This part joins a welded-on gland to a tube grip in a 1/4 in gas adapter. Distances run from the weld plane toward the tube.

- **Gland:** 7.7 mm outside, 4.6 mm bore, with a centring recess 6.2 mm across and 0.5 deep.
- **Captive nut:** 8.0 mm hole, rear edge bevelled at 45° to 8.4. It slides over the weld and must stop on this part, its rear face at least 5 mm out.
- **Tube:** 6.35 mm, ending at 14.2 mm.
- **Front ferrule:** 7.3 mm nose at 20.5 mm, flank 15° to the axis; it advances up to about 1 mm.
- **Tube nut:** 7/16-20 UNF, mouth at 16.7 mm, advancing 1.59 mm.
- **Loads:** 700 bar, wall stress at most 2/3 of yield; about 19 kN in tightening (estimate); 15 N m, or up to 23 on heavy-wall tube, held by an inch spanner.
- **Service:** inert gas and vacuum, −23 to 204 °C.
- **Quantity:** 5,000 a year.

Pressure and clean gas point to 316 bar, strain hardened to a yield of 515 MPa. Half-inch hexagon bar gives the spanner flats without milling, and the rest is turned.

The stub matches the gland, 7.7 over 4.6 mm, so both sides of the weld heat alike. A 6.16 mm spigot centres it. An 8.4 mm boss just before the hexagon stops the nut with its rear face 5.7 mm out.

The ferrule seat is a 20° cone, steeper than the ferrule's 15° flank, so the nose touches first. It opens to 8.4 mm, which puts the 7.3 mm nose 1.5 mm inside. Behind it a 6.5 mm socket takes the tube.

A 9.4 mm undercut lets the thread tool run out. Where it meets the socket the pressure stress is √3 × 70 × 9.4²/(9.4² − 6.5²) = 232 MPa, against 343 allowed. The weld is the weaker spot: it softens the bar to a yield of about 205 MPa, and the √3 × 70 × 7.7²/(7.7² − 4.6²) = 189 MPa at the bore there exceeds the 137 allowed. The stub still holds, provided that a laser weld keeps the soft band to 3 mm at most: the hard wall on each side then supports it, and it gives way only at 1,830 bar cold or 1,320 at 204 °C. Seat, socket and thread are cut in one chucking to stay true to each other.

CAD program (CadQuery, mm):

```python
"""Body. z runs toward the tube from the spigot's tip, 0.5 mm before the weld plane."""

from math import cos, radians, tan
import cadquery as cq

LENGTH = 44.2  # seal face to the end of the tube nut, finger tight
BORE = 4.6  # flow passage
TUBE_BORE = 6.5  # takes 1/4 in tube to ASTM A269
INSERTION = 15.2  # end of the tube nut to the tube stop
TUBE_THREAD = 11.11
FINE_EDGE = 0.1
BODY_BEVEL = 75
NECK = 7.7
GLAND_LENGTH = 14.8  # to the flush weld, which lies 6 from the body's hexagon and 7.5 from the nut slid forward
SPIGOT, SPIGOT_LENGTH, SPIGOT_PLAY = 6.2, 0.5, 0.04  # centres the body in the gland and melts into the weld
STUB_LENGTH = 6.5  # to the hexagon
BOSS, BOSS_LENGTH = 8.4, 0.3
BODY_FLATS, BODY_HEX_LENGTH, BODY_FACE = 12.7, 5.8, 12.5
UNDERCUT, UNDERCUT_WIDTH = 9.4, 2.5
BODY_LENGTH = 22.5
SEAT_MOUTH, SEAT_ANGLE = 8.4, 20  # cone for the front ferrule
FACE_DEPTH = 5.3


def taper(large, small, angle=45):
    """Length of a cone between two diameters, at an angle to the axis."""
    return (large - small) / 2 / tan(radians(angle))


def corners(flats):
    """A hexagon's size across its corners."""
    return flats / cos(radians(30))


BODY_AT = FACE_DEPTH + GLAND_LENGTH - SPIGOT_LENGTH
TUBE_STOP = FACE_DEPTH + LENGTH - INSERTION - BODY_AT
BOSS_AT = STUB_LENGTH - BOSS_LENGTH
HEX_END = STUB_LENGTH + BODY_HEX_LENGTH
THREAD_START = HEX_END + UNDERCUT_WIDTH
THREAD_CHAMFER = taper(TUBE_THREAD, UNDERCUT)


def turned(*points):
    """A solid turned about z, from (diameter, z) corners."""
    return (
        cq.Workplane("XZ")
        .polyline([(d / 2, z) for d, z in points])
        .close()
        .revolve(360, (0, 0, 0), (0, 1, 0))
    )


def hexagon(flats, length, front, rear, bevel):
    """Hexagon bar, its corners bevelled down to a round face at each end."""
    over = corners(flats) + 1
    bar = cq.Workplane("XY").polygon(6, corners(flats)).extrude(length)
    return bar.intersect(
        turned((0, 0), (front, 0), (over, taper(over, front, bevel)),
               (over, length - taper(over, rear, bevel)), (rear, length), (0, length))
    )


# Spigot, weld stub, boss and hexagon
spigot = SPIGOT - SPIGOT_PLAY
body = turned(
    (0, 0), (spigot - 2 * FINE_EDGE, 0), (spigot, FINE_EDGE), (spigot, SPIGOT_LENGTH),
    (NECK, SPIGOT_LENGTH), (NECK, BOSS_AT - taper(BOSS, NECK)),
    (BOSS, BOSS_AT), (BOSS, STUB_LENGTH), (0, STUB_LENGTH),
).union(
    hexagon(BODY_FLATS, BODY_HEX_LENGTH, BODY_FACE, BODY_FACE, BODY_BEVEL).translate((0, 0, STUB_LENGTH))
)

# Undercut and thread
body = body.union(
    turned((0, HEX_END), (UNDERCUT, HEX_END), (UNDERCUT, THREAD_START),
           (TUBE_THREAD, THREAD_START + THREAD_CHAMFER),
           (TUBE_THREAD, BODY_LENGTH - THREAD_CHAMFER),
           (UNDERCUT, BODY_LENGTH), (0, BODY_LENGTH))
)

# Passage, tube socket and ferrule seat
body = body.faces(">Z").workplane().hole(BORE)
body = body.faces(">Z").workplane().cskHole(TUBE_BORE, SEAT_MOUTH, 2 * SEAT_ANGLE, BODY_LENGTH - TUBE_STOP)

result = body
```
